We need 800 of these a year: one blade of a two-bladed folding propeller, 520 mm across, that turns anticlockwise seen from above and lifts a drone. It swings on a 4 mm shoulder screw 22 mm from the shaft, between two washers 12 mm across and 4.5 mm apart, and a block 9 mm inboard of that pivot must not stop it from folding 90° either way. At 4,500 rpm the blade gives 18.5 N of lift, it flies outdoors in dust, and a pair has to match in weight so that the propeller can be balanced.

A twisted aerofoil in this number, each like the next, calls for a mould, and glass-filled nylon gives the stiffness. The blade comes to about 25 g, so at full speed it pulls 0.025 x 0.115 x 471² = 640 N.

The root is flat, 4.5 mm thick and 16 mm wide, rounded at 8 mm radius so that it turns clear of the block. Beside the 4.2 mm hole, 53 mm² carry the pull at 12 MPa. Lift bends it more: 18.5 N x 154 mm gives 53 MPa at the washer's edge. The pull relieves that, but fatigue there is the thing to test.

Outward, the chord shrinks from 45 to 18 mm and the thickness from 4 to 1.5 mm, which keeps mass away from the tip. The pitch falls from 17° to 7°, as the air comes in flatter where the blade moves faster. The nose is round, and the trailing edge is 0.5 mm so that the mould fills.

The part in CadQuery (millimetres):

```python
"""Blade CCW. Turns anticlockwise: it points along +X from its pivot and leads with +Y."""

import cadquery as cq

BLADE_ROOT = (8, 4.5, 10)  # radius, thickness, flat length
BLADE_HOLE = 4.2
AEROFOIL = ((0, 0), (0.2, 0.33), (0.45, 0.74), (0.72, 1), (0.9, 0.91), (1, 0.7))
BLADE_NECK = [(BLADE_ROOT[2], -BLADE_ROOT[0], BLADE_ROOT[0], 0, 0, BLADE_ROOT[1], BLADE_ROOT[1], 0, 0), (18, -12, 11, -2, 0.5, 4.4, 2.8, 0.4, 1.6),
              (27, -20, 14.5, -6.5, 1.5, 4.2, 1.3, 1.2, 2.4), (36, -28, 17, -12, 2, 4, 0.5, 2, 2.6)]
BLADE_SPAN = [BLADE_NECK[-1], (86, -25.5, 18, -9.5, 2, 3.5, 0.5, 2, 2.4), (136, -20.5, 16, -6, 1.5, 2.9, 0.5, 1.6, 2),
              (186, -14.5, 13, -3.2, 1.2, 2.2, 0.5, 1.1, 1.5), (240, -8.5, 9.5, -1.3, 1, 1.5, 0.5, 0.6, 1)]
BLADE_TIP = (238, 20)  # x at the trailing edge, sweep


def blade_line(row, side):
    """Points across the blade, from the trailing edge to where the nose begins: its upper face (1), middle (0) or lower face (-1)."""
    x, y0, y1, z0, z1, thick, edge, camber, nose = row
    shape = [(u * (1 - nose / (y1 - y0)), full) for u, full in AEROFOIL]
    return [cq.Vector(x, y0 + u * (y1 - y0), z0 + u * (z1 - z0) + 4 * camber * u * (1 - u) + side * (edge + full * (thick - edge)) / 2) for u, full in shape]


def blade_section(row):
    """The nose runs smoothly from the upper face round to the lower one; at the root it is flat."""
    nose = row[-1]
    upper, lower = (cq.Edge.makeSpline(blade_line(row, side)) for side in (1, -1))
    handles = [face.positionAt(1) + face.tangentAt(1) * (4 * nose / 3 / face.tangentAt(1).y) for face in (upper, lower) if nose]
    leading = cq.Edge.makeBezier([upper.positionAt(1), *handles, lower.positionAt(1)])
    trailing = cq.Edge.makeLine(lower.positionAt(0), upper.positionAt(0))
    return cq.Wire.assembleEdges([upper, leading, lower, trailing])


r, thick, flat = BLADE_ROOT
blade = (
    cq.Workplane("XY", origin=(0, 0, -thick / 2))
    .moveTo(0, -r)
    .lineTo(flat, -r)
    .lineTo(flat, r)
    .lineTo(0, r)
    .threePointArc((-r, 0), (0, -r))
    .close()
    .moveTo(0, 0)
    .circle(BLADE_HOLE / 2)
    .extrude(thick)
)
for rows in (BLADE_NECK, BLADE_SPAN):
    blade = blade.union(cq.Workplane(obj=cq.Solid.makeLoft([blade_section(row) for row in rows])))

tip = (
    cq.Workplane("XY")
    .box(30, 60, 30, centered=(False, True, True))
    .rotate((0, 0, 0), (0, 0, 1), BLADE_TIP[1])
    .translate((BLADE_TIP[0], BLADE_SPAN[-1][1], 0))
)

result = blade.cut(tip)
```
